This is the hull of a tethered pipe crawler, and everything else mounts on it. Measured from the middle of its four axles, the axles lie 116 mm fore and aft, each in a 12 x 24 x 6 bearing whose outer face is 45 from the middle plane. Outside that face, on each flank, runs a row of five 60 mm gears at 58 pitch; the three middle ones turn on 8 mm pins. Two motors of 36 diameter lie lengthwise, 18.5 either side of the middle, with circuit boards behind them. At the front a folded camera head, 70 wide, comes down to 22 above the datum. A tether socket with a 28 mm spigot enters the rear, 5 above the datum, and pulls with 490 N; a handle on the deck pulls with 200 N. A sealed rear housing stands on the deck from 141 behind the datum to 8 ahead of it, on eight M3 screws, and takes cables up from the hull. The motors' bracket is held through each side wall by two 5 mm dowels and two countersunk M4 screws, and an M5 valve in the deck lets the gas in. The wheels' inner faces are 73 from the middle plane. Outside is water up to 3 m deep, inside dry gas. The yearly need is 300.

One sealed body that also aligns two gear trains is best cut from a single block, so the chassis is milled from 6061-T6; 300 a year doesn't repay a casting mould. It measures 304 x 112 x 70.

Each flank has a gear case 11 deep, scalloped at 30.6 radius to clear the 30 mm gear tips. The wall between case and motor room is 7.5 thick, enough for a 6 mm bearing seat with a lip behind it and for a hole 6.5 long for each pin. Over much of its length it is thinned to 2.5, leaving bosses round two of the pins.

The room is 75 wide, which gives the motors 1 mm at each side, and opens to the belly for assembly. Its roof steps from 31 above the axles at the rear down to 17.5 at the front, where a trough in the deck takes the folded head. The rear wall is 18 thick and holds the socket's spigot and four M3 threads. Grooves 2 wide and 1.15 deep take 1.5 mm sealing cord.

CAD program (build123d, mm):

```python
"""Chassis."""

import math
from functools import cache
from build123d import *

RIGHT, LEFT = -1, 1
SIDES = (RIGHT, LEFT)
X, Y, Z = Vector(1, 0, 0), Vector(0, 1, 0), Vector(0, 0, 1)
PITCH = {2: 0.4, 2.5: 0.45, 3: 0.5, 4: 0.7, 5: 0.8, 6: 1.0}
CORE = {2: 1.6, 2.5: 2.05, 3: 2.5, 4: 3.3, 5: 4.2, 6: 5.0}
CLEAR = {2: 2.4, 2.5: 2.9, 3: 3.4, 4: 4.5, 6: 6.6}
SUNK_HEAD = {3: 6.72, 4: 8.96}  # ISO 10642
LEAD_IN = 0.5
FINE_LEAD_IN = 0.3
GRIP = 0.02
GROOVE_W = 2.0
GROOVE_H = 1.15
BODY_L, BODY_H, BODY_Y, BODY_CORNER = 304, 70, 56, 11
DECK = BODY_H / 2
COVER_SCREWS = [(sx * x, sz * z) for x, z in ((29, 31), (87, 31), (142, 26.5)) for sx in SIDES for sz in SIDES]
ROOM_X, ROOM_Y, ROOM_R = 134, 37.5, 8.5
ROOF_Z, ROOF_STEP_X, MOTOR_ROOF_X, MOTOR_ROOF_Z, BEVEL_ROOF_Z, VAULT, VAULT_Z = 31, 8, 100, 20.5, 17.5, (41, 80, 23.5), 29
TROUGH_X, TROUGH_Y, TROUGH_Z = 104, 36.5, 21  # takes the folded head
DECK_WELL, DECK_WELL_Z = (12, 37, 30), 24  # between rear housing and handle eyes
HATCH = (-124, -80, 24)  # cable way to the rear housing
BELLY_Y = 48
BELLY_T = 3
BELLY_SCREWS = [(sx * x, sy * 43) for x in (29, 87, 135.5) for sx in SIDES for sy in SIDES]
VALVE_AT = (72, 12)
GEAR_M = 1
GEAR_Z = 58
GEAR_FLOOR_Y = 45
GEAR_ROOM_R = 30.6
GEAR_X = [k * GEAR_M * GEAR_Z for k in range(-2, 3)]
IDLER_BUSH = (8, 12, 8)
IDLER_WELL = (11.2, 1)
IDLER_BOSS_D = 16
WALL_RELIEF = (-97, 48, 21, 5)
AXLE_BEARING = (12, 24, 6)
MOTOR_X = 78
MOTOR_PLATE_T = 5
BRACKET_X = MOTOR_X + MOTOR_PLATE_T
CHASSIS_DOWELS, CHASSIS_DOWEL, BRACKET_SCREWS = [(BRACKET_X + 4, sz * 15.5) for sz in SIDES], (5, 16), [(BRACKET_X - 4.5, sz * 16) for sz in SIDES]
SOCKET_Z = 5
SOCKET_PCD = 37.5
SOCKET_SPIGOT = (28, 6)
FLANGE_SCREWS = [(x, sy * 41.5) for x in (-134, -89, -44, 0) for sy in SIDES]
BOX_ROOM = (-124, -78, 31.5)
FOOT_ROOM = (-13, 17.5)
HANDLE_AT = Vector(58.5, 0, 46)
EYE_Y = (23, 32)
EYE_SCREW_X = 15.5
GAP_R = 6.5


def polar(radius, count, start=0):
    return [(radius * math.cos(a), radius * math.sin(a)) for a in (math.radians(start + 360 * k / count) for k in range(count))]


def spun(profile):
    """A solid of revolution about Z through (radius, z) points."""
    return Solid.revolve(Face(Wire.make_polygon([(r, 0, z) for r, z in profile])), 360, Axis.Z)


def sink(points, way, profile):
    with Locations(*[Plane(origin=p, z_dir=way).location for p in points]):
        add(spun([(0, 0), *profile, *([(0, profile[-1][1])] if profile[-1][0] else [])]), mode=Mode.SUBTRACT)


def bore(points, way, *steps, lead=0):
    """Flat-bottomed holes of (diameter, depth) steps, with a lead-in at the mouth."""
    profile, top = [(steps[0][0] / 2 + lead, 0)] if lead else [], lead
    for d, depth in steps:
        profile, top = profile + [(d / 2, top), (d / 2, depth)], depth
    sink(points, way, profile)


def tapped(points, way, d, grip):
    """Blind tapped holes for screws that enter by grip: thread, run-out and drill point."""
    thread = round(grip + 1.6 * PITCH[d], 1)
    hole = round(thread + 1.7 * PITCH[d], 1)
    sink(points, way, [(d / 2, 0), (d / 2, thread), (CORE[d] / 2, thread), (CORE[d] / 2, hole), (0, hole + 0.3 * CORE[d])])


def countersunk(points, way, depth, d=3):
    sink(points, way, [(SUNK_HEAD[d] / 2, 0), (CLEAR[d] / 2, (SUNK_HEAD[d] - CLEAR[d]) / 2), (CLEAR[d] / 2, depth)])


def pocket(outline, plane, depth):
    extrude(plane * outline, amount=depth, dir=plane.z_dir, mode=Mode.SUBTRACT)


def seal_groove(outline, plane, depth=GROOVE_H):
    """An O-ring groove along the rim of outline."""
    rim = outline.face().outer_wire()
    pocket(Face(rim.offset_2d(GROOVE_W / 2), [rim.offset_2d(-GROOVE_W / 2)]), plane, depth)


@cache
def panel(x0, x1, half, radius):
    with BuildSketch() as outline:
        with Locations(((x0 + x1) / 2, 0)):
            RectangleRounded(x1 - x0, 2 * half, radius)
    return outline.sketch


@cache
def body_outline():
    with BuildSketch() as outline:
        Rectangle(BODY_L, BODY_H)
        chamfer(outline.vertices(), BODY_CORNER)
    return outline.sketch


@cache
def gear_room(grow=0):
    """The scalloped room round the five gears of one side."""
    with BuildSketch() as outline:
        with Locations(*[(x, 0) for x in GEAR_X]):
            Circle(GEAR_ROOM_R + grow)
        fillet([v for v in outline.vertices() if abs(v.Y) > 1], 22 - grow)
    return outline.sketch


@cache
def wall_relief():
    """Thins the wall between gear case and room, but for the bosses of the idler pins."""
    with BuildSketch() as outline:
        add(panel(*WALL_RELIEF[:3], GAP_R))
        with Locations(*[(x, 0) for x in GEAR_X[1:3]]):
            Circle(IDLER_BOSS_D / 2, mode=Mode.SUBTRACT)
    return outline.sketch


def side_seal():
    return gear_room(1.9)


def belly_seal():
    return panel(-ROOM_X - 1.8, ROOM_X + 1.8, ROOM_Y + 1.8, ROOM_R + 1.8)


def deck_seal():
    return panel(BOX_ROOM[0] - 5, FOOT_ROOM[0] + 4, BOX_ROOM[2] + 3.5, 10)


EYE_SCREWS = [(HANDLE_AT.X + sx * EYE_SCREW_X, side * sum(EYE_Y) / 2) for side in SIDES for sx in SIDES]
IDLER_SEAT_Y = GEAR_FLOOR_Y - IDLER_WELL[1]

with BuildPart() as chassis:
    extrude(Plane.XZ * body_outline(), amount=BODY_Y, both=True)
    # Room for motors and boards, open to the belly
    belly = Plane.XY.offset(-DECK)
    pocket(panel(-BODY_L, BODY_L, BELLY_Y + 0.1, 1), belly, BELLY_T)
    for outline, roof in ((panel(-ROOM_X, ROOM_X, ROOM_Y, ROOM_R), BEVEL_ROOF_Z), (panel(-ROOM_X, MOTOR_ROOF_X, ROOM_Y, ROOM_R), MOTOR_ROOF_Z),
                          (panel(-ROOM_X, ROOF_STEP_X, ROOM_Y, ROOM_R), ROOF_Z), (panel(*VAULT, ROOM_R), VAULT_Z)):
        pocket(outline, belly, DECK + roof)
    seal_groove(belly_seal(), belly.offset(BELLY_T))
    tapped([(x, y, BELLY_T - DECK) for x, y in BELLY_SCREWS], Z, 3, 5)
    # Deck
    deck = Plane.XY.offset(DECK)
    pocket(panel(*HATCH, ROOM_R), deck, ROOF_Z - DECK)
    pocket(panel(TROUGH_X, BODY_L, TROUGH_Y, ROOM_R), deck, TROUGH_Z - DECK)
    pocket(panel(*DECK_WELL, ROOM_R), deck, DECK_WELL_Z - DECK)
    seal_groove(deck_seal(), deck, -GROOVE_H)
    tapped([(x, y, DECK) for x, y in FLANGE_SCREWS], -Z, 3, 5.5)
    tapped([(x, y, DECK) for x, y in EYE_SCREWS], -Z, 4, 7.5)
    bore([(*VALVE_AT, DECK)], -Z, (5, DECK - VAULT_Z))
    # A gear case in each flank
    for side in SIDES:
        flank, inward = Plane.XZ.offset(-side * BODY_Y), -side * Y
        pocket(gear_room(), flank, side * (BODY_Y - GEAR_FLOOR_Y))
        pocket(wall_relief(), flank, side * (BODY_Y - GEAR_FLOOR_Y + WALL_RELIEF[3]))
        seal_groove(side_seal(), flank, side * GROOVE_H)
        tapped([(x, side * BODY_Y, z) for x, z in COVER_SCREWS], inward, 3, 5.2)
        bore([(x, side * GEAR_FLOOR_Y, 0) for x in GEAR_X[::4]], inward, (AXLE_BEARING[1], AXLE_BEARING[2]), (21, GEAR_FLOOR_Y - ROOM_Y), lead=LEAD_IN)
        bore([(x, side * GEAR_FLOOR_Y, 0) for x in GEAR_X[1:4]], inward, IDLER_WELL)
        bore([(x, side * IDLER_SEAT_Y, 0) for x in GEAR_X[1:4]], inward, (IDLER_BUSH[0], IDLER_SEAT_Y - ROOM_Y), lead=FINE_LEAD_IN)
        bore([(x, side * GEAR_FLOOR_Y, z) for x, z in CHASSIS_DOWELS], inward, (CHASSIS_DOWEL[0] - GRIP, GEAR_FLOOR_Y - ROOM_Y), lead=FINE_LEAD_IN)
        countersunk([(x, side * GEAR_FLOOR_Y, z) for x, z in BRACKET_SCREWS], inward, GEAR_FLOOR_Y - ROOM_Y, 4)
    # Seat of the tether socket
    bore([(-BODY_L / 2, 0, SOCKET_Z)], X, (SOCKET_SPIGOT[0], BODY_L / 2 - ROOM_X), lead=LEAD_IN)
    tapped([(-BODY_L / 2, y, SOCKET_Z + z) for y, z in polar(SOCKET_PCD / 2, 4, 45)], X, 3, 6)

result = chassis.part
```
